In a toy quadcopter the memory card's socket hangs over the lithium battery, bare metal facing down. A swollen battery must never rub on that metal.

The socket's underside is flat, 13.8 x 15.9 mm. The battery's top lies 0.9 mm below it when new, and a plastic rib and a thin lead cross about 0.35 mm below it. Design a barrier that stays in place for the life of the toy, in warm air up to the boards' 85 °C. It is fitted before the board goes into the craft. We build 200,000 craft a year, one barrier in each.

With 0.35 mm of free height there is no room for a moulded wall, so the barrier is a film stuck to the socket itself. PET insulates, resists rubbing and stands the 85 °C.

It is 0.2 mm thick, which leaves about 0.15 mm above the rib and the lead. The outline is the socket's full 13.8 x 15.9 mm, so the flat metal is covered, but for the tips of its corners, and nothing overhangs to peel. Corners are rounded by 1 mm: they lift less easily than sharp ones, and a bent steel rule can cut them. The film comes self-adhesive on a roll and is die-cut. Its adhesive is acrylic, which holds at 85 °C where a rubber one may creep, and it counts in the 0.2 mm.

CAD program (CadQuery, mm):

```python
"""Socket film. It is stuck on the card socket's steel shell, and keeps a swollen pack off it."""

import cadquery as cq

CARD_HOLDER = (13.8, 15.9, 1.7)
FILM_T, DIE_R = 0.2, 1  # the film under the card socket, and the corners of the die-cut pieces

film = (
    cq.Workplane("XY")
    .rect(*CARD_HOLDER[:2])
    .extrude(FILM_T)
    .edges("|Z")
    .fillet(DIE_R)
)

result = film
```
